Two key blades go with each car door lock, so 200,000 are needed a year. Depths are from the lock's face. The blade passes a 10 × 3.1 mm slot, enters a keyway 7.8 × 2.7 mm at 7.2 mm and stops by its point at 30.6 mm. More than 1.95 mm from the centreline, the keyway's walls close in to 0.85 mm from mid-plane on one face and 1.05 mm on the other, swapped at the opposite edge. Six plates, 1.2 mm thick, ride on the edges from 9 mm at 2.1 mm pitch; they need the edge 3.8 mm from the centreline less 0, 2, 1, 2, 1 and 3 steps of 0.6 mm. Either way up must work. A plastic head, 24 × 36 × 4.5 mm, starts 3 mm in front of the lock and must pass on 1 N m. It lives in pockets and rain.

Half-hard brass C260 strip stamps and cuts cleanly, and nickel plating keeps it bright. All blanks are alike, 7.6 × 2.5 mm; the code is cut last, so a lock's pair can be made to order.

Cuts and grooves repeat after half a turn, which lets the key in either way up. On each face a 0.5 mm groove and a 0.3 mm rebate clear the keyway's walls. Cuts deeper than their neighbours are 1.5 mm long at the root before rounding, and 38° ramps lift the plates gently. At the deepest cut 4.0 mm of width is left.

The point is bevelled to 0.7 mm over 3 mm to find the keyway. Taken as 1.7 mm thick, its thinnest, the shank sees 1,000 / (0.29 × 7.6 × 1.7²) = 157 MPa at 1 N m. Half-hard C260 yields in shear at about 0.58 × 360 = 209 MPa, so it holds; soft strip yields below 100 MPa and would twist.

The neck widens to 9.6 mm. The heel, 15 × 21 mm, has two 4.5 mm holes for the head's plastic to lock into. A V-groove on each face and a small notch in the neck complete the blank.

The model, in CadQuery:

```python
"""Key blade. Cuts and grooves are the same after half a turn, so the key fits either way up. With no code: the uncut blank."""

from math import cos, hypot, radians, sin, tan
import cadquery as cq

BLADE_W, BLADE_T, NECK_W = 7.6, 2.5, 9.6
TIP_Z, TIP_R, POINT_ARC, POINT_L, SHOULDER_Z, BLANK_R = -30.6, 0.8, 120, 5.8, -6.6, 1.1
POINT_T, BEVEL_L = 0.7, 3  # the point is bevelled on both faces, so that it finds the keyway
NOTCH_Z, NOTCH_R, NOTCH_DEPTH = -1.6, 2, 0.6
CODE = (0, 2, 1, 2, 1, 3)  # this set's depths, from the shoulder to the point; each set takes the next of the code book's 871 codes
CODE_STEP = 0.6
CUT_FLAT = 1.5
CUT_R = 1
RAMP = 38
VEE_X, VEE_W, VEE_ANGLE, VEE_END = -0.4, 1.8, 120, -2
GROOVE_X, GROOVE_W, GROOVE_DEPTH, GROOVE_END = 2.9, 2, 0.5, 0.5  # its end is round
REBATE_X, REBATE_DEPTH, REBATE_END = -1.9, 0.3, -6
HEEL_L, HEEL_W, HEEL_Z, ANCHOR_D, ANCHOR_PITCH = 21, 15, 17, 4.5, 11
WAFER_PITCH = 2.1
WAFER_Z = -9
WAFER_ZS = [WAFER_Z - i * WAFER_PITCH for i in range(len(CODE))]


def slope(length, angle):
    return abs(length) * tan(radians(angle))


def round_corners(body, corners, radius):
    """Round the corners (x, z) on both sides of the blade."""

    def at_corner(edge):
        c = edge.Center()
        return any(hypot(abs(c.x) - u, c.z - z) < 1e-3 for u, z in corners)

    return body.edges("|Y").filter(at_corner).fillet(radius)


def cut_height(depth):
    return BLADE_W / 2 - depth * CODE_STEP


def bitting(code):
    """One edge of the blade through its cuts, from the shoulder to the point, as (x, z)."""
    heights = [cut_height(depth) for depth in (0, *code, 0)]
    zs = [WAFER_Z + WAFER_PITCH, *WAFER_ZS, WAFER_ZS[-1] - WAFER_PITCH]
    points = []
    for a, b, z in zip(heights, heights[1:], zs):
        run = slope(b - a, 90 - RAMP)
        top = z - CUT_FLAT / 2 if b > a else z - WAFER_PITCH + CUT_FLAT / 2 + run
        points += [(a, top), (b, top - run)] * (a != b)
    return points


def blade_outline(cuts=()):
    """Without cuts: the key blank."""
    x, neck, heel = BLADE_W / 2, NECK_W / 2, HEEL_Z - HEEL_L / 2
    point = [(x, TIP_Z + POINT_L)]
    shank = [(x, SHOULDER_Z), (neck, SHOULDER_Z + neck - x), (neck, heel), (HEEL_W / 2, heel), (HEEL_W / 2, heel + HEEL_L)]
    half = point + list(cuts)[::-1] + shank
    roots = [p for before, p, after in zip(half, half[1:], half[2:]) if p in cuts and p[0] < max(before[0], after[0])]
    tip_x = TIP_R * sin(radians(POINT_ARC / 2))
    tip_z = TIP_Z + TIP_R - TIP_R * cos(radians(POINT_ARC / 2))
    body = (
        cq.Workplane("XZ")
        .moveTo(-tip_x, tip_z)
        .threePointArc((0, TIP_Z), (tip_x, tip_z))
        .polyline(half + [(-u, z) for u, z in half[::-1]], includeCurrent=True)
        .close()
        .extrude(BLADE_T / 2, both=True)
    )
    body = round_corners(body, point + shank, BLANK_R)
    if roots:
        body = round_corners(body, roots, CUT_R)
    notch = (
        cq.Workplane("XZ")
        .moveTo(NOTCH_DEPTH - neck - NOTCH_R, NOTCH_Z)
        .circle(NOTCH_R)
        .extrude(BLADE_T, both=True)
    )
    anchors = (
        cq.Workplane("XZ")
        .pushPoints([(0, HEEL_Z - ANCHOR_PITCH / 2), (0, HEEL_Z + ANCHOR_PITCH / 2)])
        .circle(ANCHOR_D / 2)
        .extrude(BLADE_T, both=True)
    )
    return body.cut(notch).cut(anchors)


code = CODE

face, vee_depth = cq.Plane.named("XZ", origin=(0, -BLADE_T / 2, 0)), VEE_W / 2 / tan(radians(VEE_ANGLE / 2))
groove = (
    cq.Workplane(face)
    .moveTo(GROOVE_X, GROOVE_END + TIP_Z)
    .slot2D(-2 * TIP_Z, GROOVE_W, 90)
    .extrude(-GROOVE_DEPTH)
)
rebate = (
    cq.Workplane(face)
    .moveTo(REBATE_X - NECK_W / 2, REBATE_END + TIP_Z)
    .rect(NECK_W, -2 * TIP_Z)
    .extrude(-REBATE_DEPTH)
    .edges("|Y")
    .fillet(CUT_R)
)
vee = (
    cq.Workplane("XY", origin=(VEE_X, -BLADE_T / 2, VEE_END - VEE_W / 2))
    .polyline([(VEE_W / 2, 0), (0, vee_depth), (-VEE_W / 2, 0)])
    .close()
    .extrude(TIP_Z)
)
vee_end = (
    cq.Workplane("XY", origin=(VEE_X, -BLADE_T / 2, VEE_END - VEE_W / 2))
    .polyline([(-VEE_W / 2, 0), (0, 0), (0, vee_depth)])
    .close()
    .revolve(180, (0, 0), (0, 1))
)
bevel = (
    cq.Workplane("YZ")
    .polyline([(-BLADE_T / 2, TIP_Z), (-POINT_T / 2, TIP_Z), (-BLADE_T / 2, TIP_Z + BEVEL_L)])
    .close()
    .extrude(BLADE_W / 2, both=True)
)
grooves = groove.union(rebate).union(vee.union(vee_end)).union(bevel)

blade = blade_outline(bitting(code)).cut(grooves).cut(grooves.rotate((0, 0, 0), (0, 0, 1), 180))

result = blade
```
